Two round drives lie side by side in a robot's pelvis, and their warm rear covers, 96 mm in diameter, need a guard that lets air through. Take the midpoint between the drives' axes as datum, X to the robot's left and Z up: the axes are at X ±49, Z 0, and the covers end 2 mm behind the guard's rear plane. In that plane the guard also ties the waist shelf, with M4 threads at X ±34, Z 133, to a post with an M6 thread at X 0, Z −42. It takes knocks, but no steady load beyond the sensor's. An inertial sensor sits on its front with M2.5 screws at X −24, Z 57 and 79. The shelf's bearing seat overhangs the guard, with its underside at Z 139, and the guard must stay clear below it. We build 200 robots a year.

This is a flat guard that also ties two neighbours together, so it is milled from plate. With no steady load to speak of, 6061-T6 is strong enough.

The plate is 6 mm thick because of its screws. An M6 countersunk head is 3.7 mm deep, and the sensor's M2.5 threads get more than two diameters of metal.

Two lobes of 47.5 mm radius follow the drive covers. Each has a recess 82 mm across and 3 mm deep, and six 20 mm holes on a 52 mm circle; these save weight and let the heat out. Above the lobes the outline draws in to a neck 80 mm wide, then ends at Z 138.5, 0.5 mm under the shelf's bearing seat. An edge at Z 139 would leave no gap: a plate cut a little too high would jam there before its countersunk screws could seat. The lower edge still leaves 1 mm of metal above the M4 heads. Recesses, holes and countersinks are all cut from the front, in one clamping. The plate is anodised black.

The part in build123d (millimetres):

```python
"""Pelvis front. X and Z are the brief's; Y runs to the robot's back, and the guard's rear plane is at Y -43."""

import math
from dataclasses import dataclass, replace
from build123d import *

FORE = (0, -1, 0)
ROLL_X = 49  # hip roll axis from the middle
WAIST_RISE = 140  # from the drives' axes up to the face of the waist drive
GAP = 1  # from that face down to the underside of the shelf's bearing seat
SEAT_GAP = 0.5  # from that underside down to the guard's top edge
PITCH = {2: 0.4, 2.5: 0.45, 3: 0.5, 4: 0.7, 5: 0.8, 6: 1, 8: 1.25, 10: 1.5}
CLEARANCE = {2: 2.2, 2.5: 2.8, 3: 3.3, 4: 4.4, 5: 5.5, 6: 6.6, 8: 8.5, 10: 10.5}
COARSE_CLEARANCE = {3: 3.6}  # ISO 273, for screws that stand far apart in a printed piece
HEAD_D = {2: 3.8, 2.5: 4.5, 3: 5.5, 4: 7, 5: 8.5, 6: 10, 8: 13}  # ISO 4762
SUNK_HEAD = 2.24  # ISO 10642, times the thread


def polar(d, angle):
    return d / 2 * math.cos(math.radians(angle)), d / 2 * math.sin(math.radians(angle))


@dataclass(frozen=True)
class Screws:
    """Like screws: their heads bear at the seats and look along out, and they pass through grip before their thread begins.

    Every thread in metal gets medium thread locker.
    """

    size: float
    length: float
    out: tuple
    seats: tuple
    grip: float
    sunk: bool = False
    coarse: bool = False

    @property
    def piece(self):
        return f"{'Countersunk' if self.sunk else 'Cap'} screw M{self.size:g}x{self.length:g}"

    def on(self, plane):
        seats = tuple(tuple(plane.from_local_coords(s)) for s in self.seats)
        return replace(self, seats=seats, out=tuple(plane.from_local_coords(self.out) - plane.origin))


PELVIS_FRONT = -43
POST_Z = -42
BROW_SCREWS = Screws(4, 16, FORE, tuple((x, PELVIS_FRONT - 6, WAIST_RISE - 7) for x in (-34, 34)), 6, True)
POST_FRONT_SCREW = Screws(6, 16, FORE, ((0, PELVIS_FRONT - 6, POST_Z),), 6, True)
IMU_X, IMU_Z = -24, 68
IMU_SCREWS = Screws(2.5, 8, FORE, tuple((IMU_X, PELVIS_FRONT - 9, IMU_Z + z) for z in (-11, 11)), 3)


def disc(d, *spots):
    with BuildSketch() as sketch:
        with Locations(*(spots or [(0, 0)])):
            Circle(d / 2)
    return sketch.sketch


def outline(*corners, bevel=False):
    """A polygon; a corner's third number is its radius, or its chamfer."""
    ends = []
    for k, corner in enumerate(corners):
        here, size = Vector(corner[:2]), corner[2] if len(corner) > 2 else 0
        back, on = ((Vector(corners[i % len(corners)][:2]) - here).normalized() for i in (k - 1, k + 1))
        reach = size if bevel else size / math.tan(math.radians(back.get_angle(on)) / 2)
        ends.append((here + back * reach, here + on * reach, -back))
    with BuildSketch() as sketch:
        with BuildLine():
            for (a, b, way), (c, _, _) in zip(ends, ends[1:] + ends[:1]):
                if (b - a).length > 1e-6:
                    Line(a, b) if bevel else TangentArc(a, b, tangent=way)
                if (c - b).length > 1e-6:
                    Line(b, c)
        make_face()
    return sketch.sketch


def belt(*wheels):
    """The outline of a belt that runs anticlockwise round circles (u, v, r); a negative radius presses it in."""
    spans = []
    for (u0, v0, r0), (u1, v1, r1) in zip(wheels, wheels[1:] + wheels[:1]):
        angle = math.atan2(v1 - v0, u1 - u0) - math.asin((r1 - r0) / math.hypot(u1 - u0, v1 - v0))
        out = Vector(math.sin(angle), -math.cos(angle))
        spans.append((Vector(u0, v0) + out * r0, Vector(u1, v1) + out * r1))
    with BuildSketch() as sketch:
        with BuildLine():
            for (a, b), (c, _) in zip(spans, spans[1:] + spans[:1]):
                Line(a, b)
                if (c - b).length > 1e-6:
                    TangentArc(b, c, tangent=b - a)
        make_face()
    return sketch.sketch


SKETCH_PLANES = {"x": Plane.YZ, "y": Plane.XZ, "z": Plane.XY}


def pad(along, a, b, sketch, mode=Mode.ADD):
    """Extrudes a sketch from a to b along an axis (the sketch is in the other two, in their order) or along a plane's normal."""
    plane = SKETCH_PLANES[along] if isinstance(along, str) else along
    way = -plane.z_dir if isinstance(along, str) and along == "y" else plane.z_dir
    return extrude(Pos(way * a) * (plane * sketch), amount=b - a, dir=way, mode=mode)


def cut(along, a, b, sketch):
    return pad(along, a, b, sketch, Mode.SUBTRACT)


def turned(*profile, at=Plane.XY, mode=Mode.ADD):
    """Revolves a profile of (diameter, z, chamfer) about the plane's normal."""
    sketch = outline(*((p[0] / 2, *p[1:]) for p in profile), bevel=True)
    return revolve(at * (Plane.XZ * sketch), Axis(at.origin, at.z_dir), mode=mode)


def at_seats(screws, *profile, mode=Mode.SUBTRACT):
    tool = turned(*profile, mode=Mode.PRIVATE)
    return add([Plane(origin=s, z_dir=screws.out) * tool for s in screws.seats], mode=mode)


def clear(screws, above=8, through=None):
    """Clearance holes, countersunk or counterbored from above."""
    d, low = (COARSE_CLEARANCE if screws.coarse else CLEARANCE)[screws.size], -(through or screws.grip) - 0.4
    if screws.sunk:
        head = SUNK_HEAD * screws.size
        at_seats(screws, (0, low), (d, low), (d, (d - head) / 2), (head + 0.8, 0.4), (0, 0.4))
    elif above:
        head = math.ceil(2 * HEAD_D[screws.size] + 0.5) / 2
        at_seats(screws, (0, low), (d, low), (d, 0), (head, 0), (head, above), (0, above))
    else:
        at_seats(screws, (0, low), (d, low), (d, 0.4), (0, 0.4))


def tapped(screws, through=0):
    """Tapped holes: through so much metal, or blind with room for the tap."""
    d, p, top = screws.size, PITCH[screws.size], 0.3 - screws.grip
    if through:
        at_seats(screws, (0, -screws.grip - through), (d, -screws.grip - through), (d, top), (0, top))
    else:
        end, core = -screws.length - math.ceil(2 * p), round(d - p, 1)
        at_seats(screws, (0, end - 2 * p - 0.3 * core), (core, end - 2 * p), (core, end), (d, end), (d, top), (0, top))


top, y = WAIST_RISE - GAP - SEAT_GAP, PELVIS_FRONT
half = [(30, -63, -10), (52, -62, 4), (ROLL_X, 0, 47.5), (72, 61, -16), (44, 78, 10), (52, 102, -12), (40, top, 0)]
with BuildPart() as part:
    pad("y", y - 6, y, belt(*half, *((-p[0], *p[1:]) for p in half[::-1])))
    cut("y", y - 6, y - 3, disc(82, (ROLL_X, 0), (-ROLL_X, 0)))
    cut("y", y - 6, y, disc(20, *((k * ROLL_X + u, v) for k in (1, -1) for u, v in (polar(52, 60 * i) for i in range(6)))))
    clear(BROW_SCREWS)
    clear(POST_FRONT_SCREW)
    tapped(IMU_SCREWS, through=6)

result = part.part
```
